The trigger terminal of a sealed thyristor is also the port through which the case is filled with nitrogen, and it is closed last. Datum: the rim of the case.

- Fused into glass of 9 ppm/K that reaches 6 mm below the rim; the lower end must stay open.
- A 0.7 mm nickel wire enters from below as the lid comes down, and must end up connected.
- Axis 3.5 mm from the case axis; the steel rim starts at 11.2 mm. Keep at least 6 mm of glass between.
- A tag 2.8 mm high and 0.4 mm thick is welded on near the top, and takes a 10 N upward pull 2.2 mm off the axis.
- A bolt washer hangs overhead, 9.1 mm above the rim.
- Closing must not crack the glass.
- 50,000 a year.

Filling, connecting and sealing can all be done by one tube that is squeezed shut on its wire and welded through. Nickel-iron at 10 ppm/K matches the glass.

The tube is 1.7 mm across with a 0.35 mm wall. Its 1.0 mm bore leaves gas a way past the wire, and 6.85 mm of glass remains to the rim. A 0.25 mm funnel at the lower end, which stands 0.2 mm out of the glass, opens the mouth to 1.5 mm so that the wire finds it.

It is parted from tube stock and fused in round. After filling, the top 3.8 mm is pinched to 0.9 mm: two walls and 0.2 mm of flattened wire. The pinch begins 4 mm above the rim, well clear of the glass, and its flat part is 3 mm high, enough for the tag. The top, at 7.8 mm, stays under the washer.

The 10 N pull loads the round part to about 60 MPa, bending and tension together.

The part in build123d (millimetres):

```python
"""Gate tube."""

from build123d import *

GLASS_T = 6
TUBE_BELOW = GLASS_T + 0.2
GATE_D = 1.7
GATE_H = 7.8
PINCH_W, PINCH_TIP_W, PINCH_T, PINCH_L, PINCH_RAMP = 2.1, 2, 0.9, 3.8, 0.8
TAG_H = 2.8
GATE_WALL, GATE_FUNNEL = 0.35, 0.25
GATE_BORE = GATE_D - 2 * GATE_WALL
PINCH = (PINCH_L, TAG_H / 2, PINCH_W, PINCH_TIP_W, PINCH_T, PINCH_RAMP)


def flattened(d, bottom, top, end, skin=0):
    """A round stem whose end is squeezed flat across X; with a skin, what lies inside it."""
    length, belly, width, tip, thick, ramp = end
    neck = top - length
    with BuildPart() as stem:
        with BuildSketch(Plane.XZ):
            with BuildLine():
                shoulder = TangentArc((width / 2 - skin, top - belly), (d / 2, neck), tangent=(0, -1))
                side = TangentArc(shoulder @ 0, (tip / 2 - skin, top), tangent=(0, 1))
                Polyline(side @ 1, (0, top), (0, bottom), (d / 2, bottom), shoulder @ 1)
            make_face()
        revolve(axis=Axis.Z)
        with BuildSketch(Plane.XZ):
            with BuildLine():
                run_in = TangentArc((thick / 2 - skin, neck + ramp), (d / 2 + 0.1, neck - skin), tangent=(0, -1))
                Polyline(run_in @ 1, (width, neck - skin), (width, top), (thick / 2 - skin, top), run_in @ 0)
            make_face()
            mirror(about=Plane.YZ)
        extrude(amount=width, both=True, mode=Mode.SUBTRACT)
    return stem.part


# Fused in round; the case is filled through it, then it is pinched and welded shut on the lead
with BuildPart() as tube:
    add(flattened(GATE_D, -TUBE_BELOW, GATE_H, PINCH))
    add(flattened(GATE_BORE, -TUBE_BELOW, GATE_H, PINCH, GATE_WALL), mode=Mode.SUBTRACT)
    chamfer(tube.edges().group_by(Axis.Z)[0].sort_by(SortBy.LENGTH)[0], GATE_FUNNEL)

result = tube.part
```
